The whole scan head hangs on this rear wall, together with a camera unit, about 6 kg in all, and a hand may press with 200 N at 216 mm left of the lens axis and 43 mm in front of the wall. From the lens axis and the head's underside, the head spans x -51 to 46 and z 0 to 86; its lower case and upper hood meet at z 38 and have 8 mm side walls centred on x -47 and 42, with M3 threads at z 6, 31, 62 and 78. From behind come the beam at x 14, z 29, a 30 mm locating tube round it that enters 6 mm, four M5 bolts 22 mm beside and 18 mm above and below it, and a D-sub 15 socket at x -5, z 72 with posts 33.3 mm apart; 200 heads are built yearly.

This wall must both carry the head and point it along the beam. I mill it from 6061-T6, 97 x 86 x 12 mm, and bore the 30 mm seat for the tube 6 mm deep, with a 20 mm bore behind it for the beam. The tube centres the head, and the four M5 bolts clamp it and keep it from turning. They get threads through the full 12 mm, more than twice their diameter.

Case and hood are each held by four countersunk M3 screws, flush with the rear face. The case takes the load: 259 N x 43 mm = 11.1 N m, which pulls each upper case screw with about 170 N. The hand's lever to the left adds 43 N m of twist, about 230 N of shear on each. An M3 screw bears both.

The socket gets a cut-out of 26.5 x 11.5 mm with rounded corners, and M3 threads for its two posts. It lies above the tube's seat, clear of the bolts. The wall is anodised.

The part in CadQuery (millimetres):

```python
"""Scanner back. The origin is on the underside, in the middle of the wall's width and thickness: 2.5 left of the lens axis and 49 behind it. y points to the rear."""

import cadquery as cq

SIDES = (-1, 1)
CORNERS = [(i, j) for i in SIDES for j in SIDES]
CLEARANCE = {3: 3.4, 4: 4.5, 5: 5.5, 6: 6.6, 8: 9}
LEAD_IN = 0.5  # chamfer at the mouth of every seat
BOLT_X = 22
BOLT_Z = 18
BEAM_TUBE_D, BEAM_TUBE_IN, BEAM_HOLE = 30, 6, 20
HEAD_FROM = -51
HEAD_TO = 46
HEAD_H = 86
HEAD_WALL = 8
HEAD_REAR = 12
HEAD_W, HEAD_MID = HEAD_TO - HEAD_FROM, (HEAD_TO + HEAD_FROM) / 2
WALL_SCREW_X = (HEAD_FROM + HEAD_WALL / 2 - HEAD_MID, HEAD_TO - HEAD_WALL / 2 - HEAD_MID)
MIRROR_Z = 29
MIRROR_GAP = 14
HEAD_SOCKET = (-5, 72)
DSUB_CUT = (26.5, 11.5)
DSUB_POSTS = 33.3

AXIS_X = MIRROR_GAP - HEAD_MID  # the beam in the wall
SOCKET_X, SOCKET_Z = HEAD_SOCKET[0] - HEAD_MID, HEAD_SOCKET[1]
HEAD_BOLT_D = 5
WALL_SCREW_D = 3
HEAD_PLUG_SCREW_D = 3

# Points on the rear face are (z, x)
REAR = cq.Workplane("ZX", origin=(0, HEAD_REAR / 2, 0))
HEAD_BOLTS = [(MIRROR_Z + j * BOLT_Z, AXIS_X + i * BOLT_X) for i, j in CORNERS]
CASE_SCREWS = [(z, x) for x in WALL_SCREW_X for z in (6, 31)]
HOOD_SCREWS = [(z, x) for x in WALL_SCREW_X for z in (62, 78)]
POST_AT = [(SOCKET_Z, SOCKET_X + i * DSUB_POSTS / 2) for i in SIDES]

socket = (
    cq.Sketch()
    .rect(DSUB_CUT[1], DSUB_CUT[0])
    .vertices()
    .fillet(4.5)
    .moved(cq.Location(cq.Vector(SOCKET_Z, SOCKET_X, 0)))
)

# The wall, with the seat of the beam tube
back = (
    cq.Workplane("XY")
    .box(HEAD_W, HEAD_REAR, HEAD_H, centered=(True, True, False))
    .copyWorkplane(REAR)
    .pushPoints([(MIRROR_Z, AXIS_X)])
    .cboreHole(BEAM_HOLE, BEAM_TUBE_D, BEAM_TUBE_IN)
    .faces(">Y")
    .edges("%CIRCLE")
    .chamfer(LEAD_IN)
)

# The socket's opening and all screw holes
back = (
    back.copyWorkplane(REAR)
    .placeSketch(socket)
    .cutBlind(-HEAD_REAR)
    .copyWorkplane(REAR)
    .pushPoints(POST_AT)
    .hole(HEAD_PLUG_SCREW_D)
    .pushPoints(CASE_SCREWS + HOOD_SCREWS)
    .cskHole(CLEARANCE[WALL_SCREW_D], 2 * 1.12 * WALL_SCREW_D, 90)
    .pushPoints(HEAD_BOLTS)
    .hole(HEAD_BOLT_D)
)

result = back
```
